An elephant robot needs two large ears, 6,000 a year. They are for looks, but a child may lift the robot, 1.1 kg at most, by one.

Datum: the middle of three 4.2 mm holes, 8 mm apart in a vertical row, on the bracket that carries the ear. The outer two take M4 screws. The bracket's face runs out and back at 45°.

- Outward from the holes: 75 mm at most, for the robot's overall width.
- Up: 55 mm at most. Down: 58 mm, since the front legs move below.
- Load: 11 N across the outer edge, without lasting bend.
- The same piece should fit left and right.
- Edges must be safe to grip.

A flat plate turns over to fit the other side, so one shape does for both ears. I cut it from 1.5 mm 5052-H32. It reaches 61 mm out from the holes, 35.5 up and about 54 down, with a broad upper lobe and a drooping tip, so that it reads as an elephant's ear.

Lifting by the outer edge puts 11 N × 61 mm = 0.67 N m on the hole row. The ear is about 43 mm high there, less three 4.2 mm holes. That leaves 11 mm³ and some 60 MPa, a third of yield.

All six corners are rounded, with radii of 8 to 15 mm, and tumbling takes off the cut edge before anodising. The outline is large and irregular, so I laser-cut it and spare a die.

The part in build123d (millimetres):

```python
"""Ear."""

from build123d import *

GRID = 8
HOLE = 4.2  # M4 screws and toy-brick pins
MARGIN = 4.2  # from the last hole to the edge
SHEET = 1.5
EAR = [(-MARGIN, -16, 8), (31.5, -60, 12), (61, -29.5, 14), (61, 35.5, 15), (14, 35.5, 14), (-MARGIN, 17.5, 8)]  # from its middle hole


def outline(plane, corners, holes=(), d=HOLE):
    """A flat shape from its corners (x, y) or (x, y, radius), with round holes."""
    clockwise = sum(a[0] * b[1] - a[1] * b[0] for a, b in zip(corners, [*corners[1:], corners[0]])) < 0
    with BuildSketch(plane) as sketch:
        with BuildLine():
            Polyline(*[c[:2] for c in corners[::-1 if clockwise else 1]], close=True)
        make_face()
        for x, y, radius in (c for c in corners if len(c) == 3):
            fillet(sketch.vertices().sort_by_distance((x, y, 0))[0], radius)
        if holes:
            with Locations(*holes):
                Circle(d / 2, mode=Mode.SUBTRACT)
    return sketch.sketch


def row(count, first=None, pitch=GRID):
    first = -(count - 1) * pitch / 2 if first is None else first
    return [first + k * pitch for k in range(count)]


def grid(xs, ys):
    return [(x, y) for x in xs for y in ys]


with BuildPart() as ear:
    extrude(outline(Plane.XY, EAR, grid([0], row(3))), SHEET / 2, both=True)

result = ear.part
```
